- Keeps splash and grinding dust out of the joint between a robot's cast foot and the box that holds its connectors.
- Datum: floor level, on the middle of the joint; the joint face is upright.
- Foot side: a milled face from height 4 to 124, 180 mm wide at its bottom and about 175 mm at its top, with rounded upper corners of 12 mm. Its opening is 156 mm wide, from height 17 to 112, with 28 mm corners.
- Box side: a flat face, left as cast, wider than the foot's, with a smaller opening.
- Four M6 screws at 154 x 86 mm, centred at height 64, draw the faces to 0.8 mm apart.
- Oil and grease may reach it. It does not move.
- 300 a year.

Between two flat milled faces a flat seal is enough. It is laser-cut from 1 mm NBR sheet, which stands oil and grease; the 0.8 mm gap squeezes it by a fifth. Laser cutting needs no tool.

But the box's face is drawn as cast, without stock for milling. It can be out of flat by more than the 0.2 mm of squeeze, and would then let splash past. Before the gasket is made, the box's casting must get 2 mm of stock on that face, which is then milled flat.

The opening follows that of the foot, so no rubber hangs into the cable way. The outside is 172 x 114 mm with 11 mm corners, and stays just inside the edge of the foot's face. That leaves a band at least 8 mm wide all round. The four holes are 6.6 mm. They lie by the opening's rounded corners, where about 4 mm of rubber remains between hole and opening.

The part in CadQuery (millimetres):

```python
"""Neck gasket, drawn lying flat: x runs across the joint, y is the height above the floor, and z points to the box."""

import cadquery as cq

GASKET_SHEET = 1
CLEAR = {3: 3.4, 4: 4.5, 5: 5.5, 6: 6.6, 8: 9}  # ISO 273 medium
FOOT_RELIEF = 4
BASE_FLOOR = 16
NECK_WIDTH = 180
NECK_TOP = 124
TUNNEL = (156, 96, 28)  # width, height, corner


def corners(width, height, centre=(0, 0)):
    return [(centre[0] + u * width / 2, centre[1] + v * height / 2) for u, v in ((1, 1), (-1, 1), (-1, -1), (1, -1))]


def panel(u, v, radius, thickness):
    """A rectangular sheet between two pairs of limits, with rounded corners."""
    return (
        cq.Workplane("XY")
        .moveTo((u[0] + u[1]) / 2, (v[0] + v[1]) / 2)
        .rect(u[1] - u[0], v[1] - v[0])
        .extrude(thickness)
        .edges("|Z")
        .fillet(radius)
    )


TUNNEL_Z = BASE_FLOOR + TUNNEL[1] / 2
NECK_SCREWS = corners(154, 86, (0, TUNNEL_Z))

outer = panel((4 - NECK_WIDTH / 2, NECK_WIDTH / 2 - 4), (FOOT_RELIEF + 4, NECK_TOP - 2), 11, GASKET_SHEET)
opening = panel((-TUNNEL[0] / 2, TUNNEL[0] / 2), (BASE_FLOOR + 1, BASE_FLOOR + TUNNEL[1]), TUNNEL[2], GASKET_SHEET)

result = (
    outer.cut(opening)
    .faces(">Z")
    .workplane(origin=(0, 0, 0))
    .pushPoints(NECK_SCREWS)
    .hole(CLEAR[6])
)
```
